A toothed bar carries the back stop of a manual shear, 7 kg at its rear end, and slides 580 mm through a guide 260 mm long whose two vees hold a 45 mm square standing on its corner. Fully in, its rear end must stand 160 mm behind the guide; the pinion (module 3, 17 teeth, 20 degrees, 34 mm wide) has its axis 108 mm behind the guide's front end and 45.5 mm above the bar's axis. The rear end takes a bracket with two M10 screws, 13 mm to either side of the axis, the upper right flank carries a scale 10 mm wide, 590 mm long and 1 mm thick, with its zero 876 mm from the bar's front end, below the track of an 8 mm lock pad centred 12 mm above the axis, and an M10 hexagon bolt in front and an M8 cap screw behind must strike the guide's lower half as stops. It is oiled daily in an unheated workshop, and 300 are made a year.

Guide, travel and reach add up to 260 + 580 + 160 = 1000 mm of bar. The flanks of bright square C45 slide as bought, but the bar can be up to 0.16 mm under size, which adds to the play. It is drawn cold and bows when the teeth are cut along one side, so it is straightened afterwards until it slides freely through the guide.

The pinion's root lies 23.75 mm above the bar's axis, so the upper corner is milled down to 23 mm. 77 gaps are cut across it, from 11 to 727 mm; the pinion uses 108 to 688.

Run out, 740 mm stand free. The stop and the bar's own weight bend it with 70 N x 0.74 m + 110 N x 0.37 m = 93 Nm, about 13 MPa through the teeth.

The front thread sits 11 mm left of and 11 mm below the axis, so the bolt's head stands 1 mm past the flank and meets the guide. The rear stop's thread is in the lower right flank at 846.5 mm, which puts the edge of its 13 mm head at 840. The scale's bed is 1.4 mm deep, so the scale passes through the guide untouched.

Fully in, the front end stands 283 mm out from the table's front edge toward the operator, 600 mm above the floor, where sharp edges could cut a leg that knocks against them. The edges round its end face therefore have a 1 mm chamfer.

The part in build123d (millimetres):

```python
"""Rack bar. Origin: on its axis, in the front end. Teeth of 20 degrees are cut across the upper corner."""

from math import pi, radians, sqrt, tan
from build123d import *

CUTTER_R = 11
SCALE_T = 1
GAUGE_SET = 170
GAUGE_RANGE = 580
RACK_SIDE = 45
RACK_TOP = 23
RACK_FRONT = -720
MODULE = 3
BACKLASH = 0.2
RACK_PITCH = pi * MODULE
PINION_Y = -200
END_BOLT_AT = (-11, -11)
GUIDE_L = 260
RACK_L, RACK_TAP_DEEP, RACK_SCREW_X = 1000, 23, 13
RACK_GAPS = [(PINION_Y - RACK_FRONT) % RACK_PITCH + k * RACK_PITCH for k in range(1, 78)]  # one lies under the pinion
RACK_BED_W = 10.4
RACK_BED_DEEP = SCALE_T + 0.4
RACK_POINTER_Y = -14
RACK_SCALE_ZERO = RACK_POINTER_Y + GAUGE_SET - RACK_FRONT
PITCH = {3: 0.5, 5: 0.8, 6: 1, 8: 1.25, 10: 1.5, 12: 1.75, 16: 2, 20: 2.5}
CAP_HEAD = {6: (10, 5), 8: (13, 6), 10: (16, 8), 12: (18, 10)}  # head and socket
FRONT = (0, -1, 0)
REAR = (0, 1, 0)
RIGHT = (1, 0, 0)
BELOW = (Align.CENTER, Align.CENTER, Align.MAX)


def facing(way, x, y, z):
    """A place whose z axis points that way."""
    return Plane(origin=(x, y, z), x_dir=REAR if way[0] else RIGHT, z_dir=way).location


def block(xs, ys, zs, mode=Mode.ADD):
    with Locations((sum(xs) / 2, sum(ys) / 2, sum(zs) / 2)):
        Box(*(abs(b - a) for a, b in (xs, ys, zs)), mode=mode)


def drill(places, d, depth):
    with Locations(*places):
        Cylinder(d / 2, depth, align=BELOW, mode=Mode.SUBTRACT)


def tap(places, d, depth):
    """Blind threads, with the core drilled two pitches deeper."""
    drill(places, d, depth)
    drill(places, round(d - PITCH[d], 1), depth + 2 * PITCH[d])


def round_corners(sketch, corners):
    """Fillets the sketch at each corner (x, y, radius)."""
    for x, y, radius in corners:
        fillet(sketch.vertices().sort_by_distance((x, y, 0))[0], radius)


def outline(plane, *corners):
    """A polygon on the plane; a corner (x, y, radius) is rounded."""
    points = [corner[:2] for corner in corners]
    if sum(a[0] * b[1] - a[1] * b[0] for a, b in zip(points, points[1:] + points[:1])) < 0:
        points.reverse()
    with BuildSketch(plane) as sketch:
        Polygon(*points, align=None)
        round_corners(sketch, [corner for corner in corners if len(corner) == 3])
    return sketch.sketch


def symmetric(*half):
    """The corners of a right half, followed by their mirror images."""
    return [*half, *[(-corner[0], *corner[1:]) for corner in reversed(half)]]


RACK_STOP_PLACE = Pos(0, GAUGE_RANGE + GUIDE_L + CAP_HEAD[8][0] / 2, 0) * Rot(0, 135, 0) * Pos(0, 0, RACK_SIDE / 2)  # on the rack
RACK_FLANK = Rot(0, 45, 0) * Pos(0, 0, RACK_SIDE / 2)  # the upper right one, on the rack
RACK_BED = [(RACK_SIDE / 2 - RACK_BED_W, RACK_SCALE_ZERO - GAUGE_RANGE - 20, CUTTER_R), (RACK_SIDE, RACK_SCALE_ZERO - GAUGE_RANGE - 20),
            (RACK_SIDE, RACK_SCALE_ZERO + 20), (RACK_SIDE / 2 - RACK_BED_W, RACK_SCALE_ZERO + 20, CUTTER_R)]


def diamond(plane, side):
    """A square that stands on its corner."""
    half = side / sqrt(2)
    return outline(plane, (half, 0), (0, half), (-half, 0), (0, -half))


half_gap, flank = (RACK_PITCH + BACKLASH) / 4, tan(radians(20))
with BuildPart() as rack:
    extrude(diamond(Plane.XZ, RACK_SIDE), amount=-RACK_L)
    block((-RACK_SIDE, RACK_SIDE), (0, RACK_L), (RACK_TOP, RACK_SIDE), Mode.SUBTRACT)
    chamfer(rack.edges().group_by(Axis.Y)[0], 1)  # the front end stands out toward the operator
    with BuildSketch(Plane.YZ):
        with Locations(*[(y, RACK_TOP - MODULE) for y in RACK_GAPS]):
            Polygon(*symmetric((half_gap - 1.25 * MODULE * flank, -1.25 * MODULE), (half_gap + MODULE * flank, MODULE)), align=None)
    extrude(amount=RACK_SIDE, both=True, mode=Mode.SUBTRACT)
    tap([facing(FRONT, END_BOLT_AT[0], 0, END_BOLT_AT[1])], 10, RACK_TAP_DEEP)
    tap([facing(REAR, x, RACK_L, 0) for x in (-RACK_SCREW_X, RACK_SCREW_X)], 10, RACK_TAP_DEEP)
    tap([RACK_STOP_PLACE], 8, RACK_TAP_DEEP)
    extrude(outline(Plane(RACK_FLANK), *RACK_BED), amount=-RACK_BED_DEEP, mode=Mode.SUBTRACT)

result = rack.part
```
